A welded H-girder, 150 mm high and 150 mm wide with a 7 mm web, joins two columns of a hoist gantry. Design its lower flange.

From the girder's middle:
1. Column head plates lie under it at ±1750 mm. Each has four M16 bolts, ±85 mm along and ±45 mm across.
2. Two runway beams hang below it at ±1400 mm. Each has four M12 bolts, ±28 mm along and ±45 mm across.
3. Each beam pulls down with up to 3.9 kN, when the load snags.
4. The girder may overhang the columns' centres by up to 150 mm.
5. Holes must line up over 3.5 m after welding.

The yearly need is 400.

The beams pull on the flange outside the web, so it bends crosswise. Two M12 bolts on one side carry 1.95 kN, 41.5 mm from the web's face. Spread over about 139 mm of length, a 10 mm flange sees 80,900 / 2317 mm³ = 35 MPa.

It is sawn from 150 x 10 mm S235 flat bar, so its long edges need no work. A length of 3720 mm leaves 25 mm beyond the centres of the outermost bolts.

Welding shortens and bows a girder of this length. All sixteen holes are therefore drilled only after it has been welded and straightened: eight of 17.5 mm for M16 and eight of 13.5 mm for M12. Those clearances take up what error remains between columns and beams.

The model, in CadQuery:

```python
"""Header lower flange."""

import cadquery as cq

SIDES = (-1, 1)
CLEAR = {12: 13.5, 16: 17.5}  # ISO 273 medium


def corners(x, y):
    return [(i * x, j * y) for j in SIDES for i in SIDES]


SPAN = 3500
CAP_BOLTS = corners(85, 45)
HEADER_L = 3720
HEADER = 150
HEADER_FLANGE = 10
BEAM_BOLTS = corners(28, 45)
GAUGE = 2800

result = (
    cq.Workplane("XY")
    .rect(HEADER_L, HEADER)
    .extrude(HEADER_FLANGE)
    .pushPoints([(s * SPAN / 2 + x, y) for s in SIDES for x, y in CAP_BOLTS])
    .circle(CLEAR[16] / 2)
    .cutBlind(HEADER_FLANGE)
    .pushPoints([(s * GAUGE / 2 + x, y) for s in SIDES for x, y in BEAM_BOLTS])
    .circle(CLEAR[12] / 2)
    .cutBlind(HEADER_FLANGE)
)
```
